An ROV's tilting camera lives in a clear cross tube. This part closes the tube's port end, carries the tilt servo inside and helps to hang the pod. Lengths run from the tube's end face; x and y are from its axis, with x forward on the vehicle and y up.

Requirements:
- Tube of 54 mm outside and 48 mm bore, sealed by an O-ring of 2 mm cord.
- An M4 hanging screw enters from above, 4 mm outside the end face.
- An M8 cable penetrator, 13 mm across its flats, at x 6, y −13.
- The servo's holder is a round block that starts at the end face, with a foot 39.6 mm in diameter and 8.3 mm high; beyond the foot it is 46 mm wide. Two M3 screws fix it at x −7, y ±14.
- Depth 10 m in chlorinated fresh water, which presses on the cap with about 230 N.
- The pod weighs about 0.2 kg. Two caps a year.

Threads for the hanger, penetrator and holder all meet in this cap, which favours metal over plastic. It is turned from 6061 and black anodised against the pool water.

An 8 mm floor, as wide as the tube, butts on the tube's end and takes the 230 N there. A plug 47.9 in diameter enters 8 mm. Its groove has a 45 mm root and leaves the 2 mm cord 1.5 mm of room, so it is squeezed by a quarter. The plug is bored to 40, so the holder's foot sits inside it and saves length.

The hanger's thread runs radially through the middle of the floor, 10.5 deep. The holder's screws lie 7 mm to one side and miss it. They are blind, with 4.8 mm of thread, so they open no path for water. Only the penetrator's hole goes through, and its head seals on the flat outer face.

CAD program (CadQuery, mm):

```python
"""Servo cap."""

import cadquery as cq

PLUG_PLAY = 0.1  # off a plug that carries an O-ring
PITCH = {2.5: 0.45, 3: 0.5, 4: 0.7, 6: 1, 8: 1.25, 10: 1.5, 16: 1.5}
GLAND = {1.5: (1.1, 2), 2: (1.5, 2.65), 2.5: (2, 3.15)}  # O-ring cord: its groove's depth from the bore, and width
POD_D = 54
POD_BORE = 48
POD_CAP_T = 8
POD_PLUG = 8
POD_DISH = 40
POD_CORD = 2
POD_GROOVE = 2.5
POD_PORT = (6, -13)
POD_SCREWS = ((-7, 14), (-7, -14))
EDGE = 0.8


def tapped(at, along, size, deep):
    """A cutter for a threaded hole, with its tap drill and drill point; along is square to x."""
    along = cq.Vector(*along)
    x_dir = cq.Vector(1, 0, 0)
    d = round(size - PITCH[size], 1)
    depth = deep + 2 * PITCH[size]
    return (
        cq.Workplane(cq.Plane(origin=at, xDir=x_dir, normal=x_dir.cross(along)))
        .polyline([
            (0, -1),
            (size / 2, -1),
            (size / 2, deep),
            (d / 2, deep),
            (d / 2, depth),
            (0, depth + 0.3 * d),
        ])
        .close()
        .revolve(360, (0, 0, 0), (0, 1, 0))
    )


cap_r = POD_D / 2
plug_r = (POD_BORE - PLUG_PLAY) / 2
dish_r = POD_DISH / 2
groove_depth, groove_width = GLAND[POD_CORD]
groove_r = POD_BORE / 2 - groove_depth

# half section (r, z)
result = (
    cq.Workplane("XZ")
    .polyline([
        (0, -POD_CAP_T),
        (cap_r - EDGE, -POD_CAP_T),
        (cap_r, -POD_CAP_T + EDGE),
        (cap_r, -EDGE),
        (cap_r - EDGE, 0),
        (plug_r, 0),
        (plug_r, POD_GROOVE),
        (groove_r, POD_GROOVE),
        (groove_r, POD_GROOVE + groove_width),
        (plug_r, POD_GROOVE + groove_width),
        (plug_r, POD_PLUG - EDGE),
        (plug_r - EDGE, POD_PLUG),
        (dish_r + EDGE, POD_PLUG),
        (dish_r, POD_PLUG - EDGE),
        (dish_r, 0),
        (0, 0),
    ])
    .close()
    .revolve(360, (0, 0, 0), (0, 1, 0))
)

# hanger, port and screws
result = result.cut(tapped((0, POD_D / 2, -POD_CAP_T / 2), (0, -1, 0), 4, 10.5))
result = result.cut(tapped((*POD_PORT, -POD_CAP_T), (0, 0, 1), 8, POD_CAP_T + 2.5))
for x, y in POD_SCREWS:
    result = result.cut(tapped((x, y, 0), (0, 0, -1), 3, 4.8))
```
